A servo in a small aircraft turns a control shaft through a thin pushrod. The part wanted joins pushrod and shaft.

Distances run along the shaft from the face of its bearing.

- Shaft: 2.9 mm diameter, ending at 5.1 mm. A flat, 1.15 mm below the axis, is centred at 1.9 mm and is 3.4 mm long.
- Pushrod: 1.2 mm wire, running square to the shaft at 6.1 mm. Its bent end points toward the bearing.
- The servo's arm is 9 mm long, and both must turn through equal angles of ±20°.
- Room: 12.3 mm above the shaft's axis, 4.9 mm below it.
- Access: a key from straight below only. The shaft must come out without dismantling the pushrod.
- Load: 24 N at the pushrod when the servo stalls.
- Yearly need: 400. Dew is possible.

Equal angles fix the crank at 9 mm. The rest follows from the key's access: an M2 set screw enters from below, opposite the crank, and bears on the shaft's flat. Once it is slack, the shaft slides out while the lever stays on the pushrod.

I cut the outline by laser from 3.42 mm brass, then drill, ream and tap. Brass takes a fine thread well and doesn't rust. The thickness leaves 0.7 mm on each side of the screw. The hub is 8 mm across, so the thread has 2.5 mm of length, about six turns, and the hub stays 0.9 mm above the floor.

The bore is 3 mm, and the screw takes up its clearance. The wire's hole is 1.25 mm: 0.05 mm of play at 9 mm is 0.3°. At 24 N the wire presses on it with 5.8 MPa.

The eye has a radius of 2.2 mm and tops out 11.2 mm above the axis, inside the room.

The part in CadQuery (millimetres):

```python
"""Lever. The origin is on the shaft's axis, in the face away from the bearing and 3.6 mm from it; z points toward the bearing, y up."""

import math
import cadquery as cq

CRANK = 9  # servo arm and lever alike
LEVER_T = 3.42
BORE_D = 3
GRUB_D = 2
WIRE_HOLE = 1.25
CHAMFER = 0.3
HUB_D = 8


def crank_sketch(plane, hub, tip):
    """A hub at the origin and an eye one crank length above it."""
    lean = (hub - tip) / CRANK
    side = math.sqrt(1 - lean ** 2)
    return (
        cq.Workplane(plane)
        .moveTo(hub * side, hub * lean)
        .lineTo(tip * side, CRANK + tip * lean)
        .threePointArc((0, CRANK + tip), (-tip * side, CRANK + tip * lean))
        .lineTo(-hub * side, hub * lean)
        .threePointArc((0, -hub), (hub * side, hub * lean))
        .close()
    )


lever = (
    crank_sketch("XY", HUB_D / 2, 2.2)
    .extrude(LEVER_T)
    .faces(">Z")
    .workplane(origin=(0, 0, LEVER_T))
    .cskHole(BORE_D, BORE_D + 2 * CHAMFER, 90)
    .pushPoints([(0, CRANK)])
    .hole(WIRE_HOLE)
)
grub = cq.Workplane("XZ", origin=(0, 0, LEVER_T / 2)).circle(GRUB_D / 2).extrude(HUB_D)

result = lever.cut(grub)
```
